- Moving half of a drone arm's hinge; holds a carbon tube of 50 mm outside diameter.
- Datum: on the arm's axis at the frame's seat; x outward, y toward the fold pin, z along it.
- Fixed half: flat stop face at x = 44; its knuckle with bush flanges is 46 mm high.
- Fold pin: 12 mm shoulder, 70 mm long, at (30, 36).
- Latch lever: 24 mm thick, on a 6 mm pin, 36 mm long, at (76, -38). Its 9 mm spring pushes off the socket at x = 100, y = -27.5.
- A rubber ring, 36 mm outside and 6 mm deep, lines the cable way at the stop face.
- The rotor lifts 490 N at x = 850 and must not turn round the tube.
- The motor controller starts at x = 628 on the shorter arms.
- Outdoor use; 1,600 a year.

Ears, lever lugs and sleeve can all run along the arm, so one extruded 6061-T6 profile holds them and milling removes what is not needed. At 1,600 a year that saves cutting each from a solid block.

The tube enters from x = 50 to 124. At the mouth it brings 490 x 0.726 = 356 N m, which the 74 mm of engagement turns into side pressure. The sleeve is 57 mm outside, a wall of about 3.5 mm. The bore is 50.1 mm for a thin glue line, and two rivets at x = 108 fix the rotor's angle even if the glue lets go.

The ears are 46.2 mm apart and 70 mm over all, nearly 12 mm thick each, with 7 mm round the pin. Two 3 mm ribs run between them, beyond the knuckle. The end at x = 44 is faced flat as the open stop and bored for the ring. A shallow seat keeps the spring in place.

The model, in CadQuery:

```python
"""Arm socket."""

import cadquery as cq

RIVET_HOLE = 4.1
PRESS = 0.02  # holes for m6 dowels are reamed this much under size
TUBE_D = 50
ROOT_LONG = 44
PIN_AT = (30, 36)
PIN_D = 12
KNUCKLE_H = 44
LINER_D = 36
SLEEVE_D, SLEEVE_END, TUBE_START, SLEEVE_RIVET_X, SLEEVE_RIBS = 57, 124, 50, 108, (6.5, 9.5)
EAR_R, EAR_GAP, EAR_H = 13, KNUCKLE_H + 2.2, 70
LEVER_AT = (76, -38)
LEVER_PIN = 6
LEVER_H = 24
LATCH_EAR_H = 38
SPRING_X = 100
SPRING_SEAT = -27.5
SPRING_D = 9


def at_x(x):
    """u is y, v is z, the normal +x."""
    return cq.Workplane("YZ", origin=(x, 0, 0))


def lead_in(d, by, spot, way):
    """45 degree chamfer at the mouth of a hole."""
    return cq.Solid.makeCone(d / 2 + by, d / 2 - 0.2, by + 0.2, cq.Vector(*spot), cq.Vector(*way))


def socket_body():
    """Ribs beside the sleeve: the two ears, two ribs between them, and the two lever lugs."""
    ear, lug, far = (EAR_GAP / 2, EAR_H / 2), (LEVER_H / 2 + 0.3, LATCH_EAR_H / 2), PIN_AT[1] + EAR_R
    start = PIN_AT[0] - EAR_R
    long = SLEEVE_END - start
    body = at_x(start).circle(SLEEVE_D / 2).extrude(long)
    for y0, y1, (z0, z1) in (
        (-4, far, ear),
        (LEVER_AT[1] - 7.5, 0, lug),
        (0, far - 4, SLEEVE_RIBS),
    ):
        y, z = (y0 + y1) / 2, (z0 + z1) / 2
        body = body.union(at_x(start).pushPoints([(y, z), (y, -z)]).rect(y1 - y0, z1 - z0).extrude(long))
    return body


(px, py), (lx, ly), r = PIN_AT, LEVER_AT, SLEEVE_D / 2
plan = (
    cq.Workplane("XY")
    .moveTo(ROOT_LONG, -r)
    .lineTo(lx - 20, -r)
    .lineTo(lx - 12, ly - 7.5)
    .lineTo(lx + 7.5, ly - 7.5)
    .lineTo(lx + 7.5, -r)
    .lineTo(SLEEVE_END, -r)
    .lineTo(SLEEVE_END, r)
    .lineTo(96, r)
    .lineTo(84, py + EAR_R)
    .lineTo(px, py + EAR_R)
    .threePointArc((px - EAR_R, py), (px, py - EAR_R))
    .lineTo(ROOT_LONG, py - EAR_R)
    .close()
    .extrude(40, both=True)
)
for x, y, radius in (
    (lx - 20, -r, 6.5),
    (lx - 12, ly - 7.5, 6),
    (lx + 7.5, ly - 7.5, 7.5),
    (lx + 7.5, -r, 6.2),
    (84, py + EAR_R, 8),
):
    corner = cq.selectors.BoxSelector((x - 0.1, y - 0.1, -41), (x + 0.1, y + 0.1, 41), boundingbox=True)
    plan = plan.edges(corner).fillet(radius)

socket = (
    socket_body()
    .intersect(plan)
    .cut(cq.Workplane("XY").box(ROOT_LONG, 60, EAR_GAP, centered=(False, False, True)))
    .cut(at_x(90).circle(60).circle(r).extrude(SLEEVE_END + 1 - 90))  # the sleeve is turned round
    .cut(at_x(TUBE_START).circle((TUBE_D + 0.1) / 2).extrude(SLEEVE_END))
    .cut(at_x(ROOT_LONG).circle(LINER_D / 2).extrude(10))
    .cut(lead_in(TUBE_D + 0.1, 0.6, (SLEEVE_END, 0, 0), (-1, 0, 0)))
    .cut(cq.Workplane("XY").center(px, py).circle(PIN_D / 2).extrude(EAR_H / 2, both=True))
    .cut(cq.Workplane("XY").center(lx, ly).circle((LEVER_PIN - PRESS) / 2).extrude(LATCH_EAR_H / 2, both=True))
    .cut(cq.Workplane("XZ", origin=(SPRING_X, SPRING_SEAT, 0)).circle((SPRING_D + 1) / 2).extrude(5))
    .cut(cq.Workplane("XY").center(SLEEVE_RIVET_X, 0).circle(RIVET_HOLE / 2).extrude(r, both=True))
)
for s in (1, -1):
    socket = socket.cut(lead_in(PIN_D, 0.5, (px, py, s * EAR_H / 2), (0, 0, -s)))
socket = socket.cut(lead_in(LEVER_PIN, 0.4, (lx, ly, LATCH_EAR_H / 2), (0, 0, -1)))

result = socket
```
